- Releases a spring-closed roll gripper when air is let in above it.
- Cylinder: bore 80 mm. From the lower stop, a rim round the bore, to the flat roof is 30 mm; the stroke must be at least 18 mm. Air enters at the roof's centre, at up to 7 bar.
- Springs push up with 2.1 to 2.6 kN through a steel collar, 56 mm outside and 24.2 mm bore, that continues downward as a tube.
- Inside that tube runs a 16 mm pull rod with an M12 stud, 18 mm of it threaded. Further down, the rod's cones, 35.8 mm across, slide in a 36 mm bore.
- At the top of the stroke a 5 mm sensor pin, 30 mm off centre and standing 2.5 mm out of the roof, must be pushed in.
- Air must not leak down the rod. 40 a year.

At 6 bar an 80 mm piston pushes with 3.0 kN, enough to beat 2.6 kN of spring.

The head is 10 mm thick, which leaves a stroke of 20. It holds one O-ring, 74 × 3, in a groove 4 mm wide with a floor of 74.8 mm. So short a head would tip by itself, so a 24 mm hub runs 36 mm down to the shoulder of the pull rod, whose cones slide in their bore and keep it straight. On its way the hub centres the spring collar, which moves with the piston and so cannot guide it.

The hub also holds the rod: its M12 thread is 25 mm deep and takes all 18 mm of the stud's, one and a half diameters, which is ample for 2.6 kN in aluminium. The hole is blind, so no air gets past the rod.

Against the roof, a flat piston would shut its own air port. A dish 50 mm across and 1 mm deep lets air in over it. It ends 2.5 mm short of the sensor pin, which meets the higher face round it.

Alone, the dish is too small to start the piston surely: on 50 mm, 6 bar pushes with 1.2 kN against the 2.1 kN of spring left at the top, and the piston would hang until air had crept under the rim. So the face round the dish is turned 0.3 mm lower, out to a diameter of 72 mm. Air starts with 2.4 kN, and the pin is still pushed in by 2.2 mm.

Seal groove, hub and thread are turned in one chucking and so share an axis. Hard anodising protects the sliding surfaces.

CAD program (CadQuery, mm):

```python
"""Grip piston. Dished, so that air gets over it where it lies against the cylinder's roof."""

import cadquery as cq

EDGE = 0.5
PITCH = {4: 0.7, 5: 0.8, 6: 1, 8: 1.25, 10: 1.5, 12: 1.75, 16: 2}
GRIP_BORE = 80
GRIP_PISTON_T, GRIP_HUB, GRIP_HUB_L, GRIP_GROOVE, GRIP_DISH = 10, 24, 36, (74.8, 4), (50, 1)
GRIP_RELIEF = (72, 0.3)  # round the dish: wide enough for air to start the piston, and shallow enough to push the sensor pin in

GRIP_THREAD, GRIP_DRILL = 25, 30

d, (floor, wide), (dish, deep), (relief, step) = GRIP_BORE - 0.1, GRIP_GROOVE, GRIP_DISH, GRIP_RELIEF
a = (GRIP_PISTON_T - wide) / 2

groove = cq.Workplane("XY").workplane(offset=a).circle(d / 2 + 1).circle(floor / 2).extrude(wide)

piston = (
    cq.Workplane("XY")
    .circle(d / 2)
    .extrude(GRIP_PISTON_T)
    .faces("|Z")
    .edges()
    .chamfer(EDGE)
    .cut(groove)
)

hub = (
    cq.Workplane("XY")
    .workplane(offset=-GRIP_HUB_L)
    .circle(GRIP_HUB / 2)
    .extrude(GRIP_HUB_L)
    .faces("<Z")
    .edges()
    .chamfer(EDGE)
)

result = (
    piston.union(hub)
    .faces(">Z")
    .workplane(origin=(0, 0, 0))
    .hole(relief, step)
    .faces(">Z")
    .workplane(origin=(0, 0, 0))
    .hole(dish, deep)
    .faces("<Z")
    .workplane(origin=(0, 0, 0))
    .hole(12, GRIP_THREAD)
    .faces("<Z")
    .workplane(origin=(0, 0, 0))
    .hole(12 - PITCH[12], GRIP_DRILL)
)
```
